In a toy quadcopter's rotor drive this gear slows the motor from 34,000 to about 8,200 rpm and carries the propeller. Heights are from the top face of the bush below it, which it must clear by 0.1 mm.

The nylon pinion has 12 teeth of module 0.3, 20 degrees, shifted by +0.25, at 9.3 mm centre distance and heights from -1 to 3. The steel shaft comes up from below with a knurled 1.6 mm seat and ends at 6.3; the gear must stop it there. The propeller's hexagon socket runs from 3.2 to 13.6, tapering from 3.9 to 3.68 mm across flats, and a 1.4 x 5 mm screw holds the propeller through a 1.2 mm web. Torque is 5 mN m; a crash can bring 18 N sideways at height 20.2. Make 400,000 a year.

The centre distance fixes the count: 2 x 9.3/0.3 - 12 = 50 teeth, shifted by -0.25 to suit the pinion. I mould gear and propeller post as one piece in acetal, which runs well on nylon and needs no second joint to carry torque.

The teeth are 2.2 mm wide and carry only 5/7.5 = 0.67 N. Behind them a recess leaves a 1.1 mm web with six 2 mm holes.

The post is a hexagon that tapers from 3.82 to 3.59 mm across flats. In the crash its worst section lies just above the shaft's end: 18 N x 13.9 mm = 250 N mm, or about 46 MPa against some 65 for acetal.

The shaft's bore is 1.52 mm, a 0.08 mm press on the knurl, and ends blind at a height of 6.3 mm. Pressing the shaft home on that floor sets the end play without a gauge. A 1.1 mm pilot for the screw comes down from the top.

The model, in FreeCAD:

```python
"""Gear. Z = 0 is its underside, 0.1 mm above the bush's top face; GEAR_Z and TOWER_FOOT are heights from the seam of the craft's shells."""

import math
import FreeCAD as App
import Part
from FreeCAD import Vector

DRAFT = 1.0
PILOT_D = 1.1
MODULE = 0.3
GEAR_TEETH = 50
SHIFT = 0.25
BACKLASH = 0.1
GEAR_Z, GEAR_HUB, GEAR_W, POST_AF, POST_TOP = 3.9, 0.4, 2.2, 3.6, 13.5
BUSH_D = 4
TOWER_FOOT = -7.7
BUSH_PROUD = 0.2
SHAFT_L = 19.5
KNURL_D = 1.6
GROOVE_Z = 0.9
LIFT_PLAY, GEAR_FLOOR = 0.3, 2.2  # the shaft is pressed home on a floor in the gear, which sets the end play
CLIP_T = 0.3
CLIP_Z = TOWER_FOOT - BUSH_PROUD - LIFT_PLAY - CLIP_T
SHAFT_Z = CLIP_Z - GROOVE_Z
GEAR_SEAT = SHAFT_Z + SHAFT_L - GEAR_Z
SEAT_PRESS = 0.08
SLOPE = math.tan(math.radians(DRAFT))


def post(d, root, tip):
    """A drafted round post, d across at its tip."""
    height = abs(tip - root)
    return Part.makeCone(d / 2 + height * SLOPE, d / 2, height, Vector(0, 0, root), Vector(0, 0, tip - root))


def bore(d, mouth, end, lead=0.3):
    """A straight hole with a lead-in at its mouth."""
    way = math.copysign(1, end - mouth)
    axis = Vector(0, 0, way)
    cone = Part.makeCone(d / 2 + lead, d / 2, lead, Vector(0, 0, mouth), axis)
    hole = Part.makeCylinder(d / 2, abs(end - mouth) - lead, Vector(0, 0, mouth + way * lead), axis)
    return cone.fuse(hole)


def toothed(teeth, shift, z):
    """Involute teeth, 20 degrees, with a tooth on +X."""
    angle = math.radians(20)
    pitch_r = MODULE * teeth / 2
    base_r, tip_r, root_r = pitch_r * math.cos(angle), pitch_r + MODULE * (0.9 + shift), pitch_r - MODULE * (1.3 - shift)
    half_at_pitch = (MODULE * (math.pi / 2 + 2 * shift * math.tan(angle)) - BACKLASH / 2) / (2 * pitch_r)

    def spot(r, k, hand):
        roll = math.acos(min(base_r / r, 1))
        turn = 2 * math.pi * k / teeth + hand * (half_at_pitch + math.tan(angle) - angle - math.tan(roll) + roll)
        return Vector(r * math.cos(turn), r * math.sin(turn), z)

    edges = []
    for k in range(teeth):
        radii = (root_r, (root_r + tip_r) / 2, tip_r)
        edges += [Part.Arc(*(spot(r, k, -1) for r in radii)).toShape(),
                  Part.LineSegment(spot(tip_r, k, -1), spot(tip_r, k, 1)).toShape(),
                  Part.Arc(*(spot(r, k, 1) for r in radii[::-1])).toShape(),
                  Part.LineSegment(spot(root_r, k, 1), spot(root_r, (k + 1) % teeth, -1)).toShape()]
    return Part.Face(Part.Wire(edges))


def hexagon(flat_r, z):
    """A hexagon's outline, flat_r from its centre to a flat, with a corner on +X."""
    r = flat_r / math.cos(math.radians(30))
    corners = [Vector(r * math.cos(math.radians(60 * i)), r * math.sin(math.radians(60 * i)), z) for i in range(6)]
    return Part.makePolygon(corners + corners[:1])


def make_gear():
    top = GEAR_HUB + GEAR_W
    gear = toothed(GEAR_TEETH, -SHIFT, GEAR_HUB).extrude(Vector(0, 0, GEAR_W))

    recess_h = top - 1.1 - GEAR_HUB
    recess = Part.makeCone(6, 5.9, recess_h, Vector(0, 0, GEAR_HUB))
    recess = recess.cut(Part.makeCone(2.6, 2.7, recess_h, Vector(0, 0, GEAR_HUB)))
    gear = gear.cut(recess)

    for i in range(6):
        a = math.radians(30 + 60 * i)
        gear = gear.cut(Part.makeCylinder(1, 2 * top, Vector(4.3 * math.cos(a), 4.3 * math.sin(a), 0)))

    flat_r = POST_AF / 2 + 0.11
    taper = (POST_TOP - top) * math.tan(math.radians(0.6))
    hex_post = Part.makeLoft([hexagon(flat_r, top), hexagon(flat_r - taper, POST_TOP)], True, True)
    gear = gear.fuse(post(BUSH_D - 0.6, GEAR_HUB, 0)).fuse(hex_post)

    gear = gear.cut(bore(KNURL_D - SEAT_PRESS, 0, GEAR_SEAT, 0.2))
    gear = gear.cut(bore(PILOT_D, POST_TOP, GEAR_SEAT + GEAR_FLOOR, 0.2))
    return gear.removeSplitter()


result = make_gear()
Part.show(result)
```
